- Seals two air channels in a cast cover against a flat metal plate, and each from the other.
- Channel centre lines, x from the cover's middle, y from the base of the body that it closes, 0.2 mm below the cover's own edge: (26.5, 32.5) to (20.5, 23.75) to (-12.5, 23.75), and (-26.5, 32.5) to (-20.5, 13.25) to (12.5, 13.25), bends of 6 mm radius.
- Round each runs a closed groove, 2 wide and 1.25 deep, its middle 3.5 mm from the channel's centre line.
- Two slots, 1.6 wide and equally deep, join the grooves at x = ±8.
- One channel may hold 1.0 MPa (1.5 in test) while the other is empty; they swap up to 20 times a minute.
- Greased air, 0 to 60 °C.
- It must stay put while the plate is laid on.
- 5,000 a year.

Two loops of round cord follow the grooves, compression moulded in nitrile, which suits greased air at these temperatures. The tool parts round the middle of the cord, so flash stays off the faces that seal.

A 1.6 mm cord in a 1.25 groove is squeezed 22%. It fills 80% of the section, which leaves the rubber room to spread.

Cord alone would lie loose in a 2 mm groove. Eight pips on each loop, 2.3 mm across, wedge between the walls and hold it until the plate is down. They are only 0.8 high, so the plate never presses on them.

Two ties, 1 mm thick and 3.5 long, join the loops through the slots. The assembler handles one piece and can't swap the loops. Being thinner than the slot is deep, the ties carry no squeeze.

The part in build123d (millimetres):

```python
"""Plate seal. One loop round each channel; two thin ties make them one piece."""

from build123d import *

BORE_Z = 18.5
PASSAGE_Y = 26.5
PASSAGE_Z = 32.5
GASKET_CORD = 1.6
GASKET_ROOM = 2
PIP_D, PIP_H, PIPS = 2.3, 0.8, 8  # pips on a cord wedge between both walls, and keep it in place until it is covered
CHANNEL_W = 3
CHANNEL_KNEE_Y = 20.5
CHANNEL_END_Y = 12.5
CHANNEL_BEND = 6
CHANNEL_WALL, MIDDLE_RIB = 1, 1.5  # metal between a channel and its seal's groove, and between the two grooves
LOOP_W = CHANNEL_W + 2 * CHANNEL_WALL + GASKET_ROOM
CHANNEL_PITCH = LOOP_W + GASKET_ROOM + MIDDLE_RIB
TIE_X = 8
TIE_D = 1
SIDES = (-1, 1)


def pair(x, y):
    return [(side * x, y) for side in SIDES]


CHANNELS = [[(side * PASSAGE_Y, PASSAGE_Z), (side * CHANNEL_KNEE_Y, level), (-side * CHANNEL_END_Y, level)]
            for side in SIDES for level in [BORE_Z + side * CHANNEL_PITCH / 2]]
TIES, TIE_L = pair(TIE_X, BORE_Z), CHANNEL_PITCH - LOOP_W


def channel_bands(width):
    with BuildSketch() as bands:
        for way in CHANNELS:
            with BuildLine(mode=Mode.PRIVATE) as middle:
                FilletPolyline(way, radius=CHANNEL_BEND)
            SlotArc(middle.wire(), width)
    return bands.sketch


def cord_loop(path):
    """Adds a closed sealing cord, with its pips, to the current part."""
    with BuildSketch(Plane(path @ 0, x_dir=(0, 0, 1), z_dir=path % 0)) as cord:
        Circle(GASKET_CORD / 2)
    sweep(cord.sketch, path)
    with Locations([path @ ((k + 0.5) / PIPS) for k in range(PIPS)]):
        Cylinder(PIP_D / 2, PIP_H)


with BuildPart() as seal:
    for path in channel_bands(LOOP_W).wires():
        cord_loop(path)
    with Locations(TIES):
        Cylinder(TIE_D / 2, TIE_L, rotation=(90, 0, 0))

result = seal.part
```
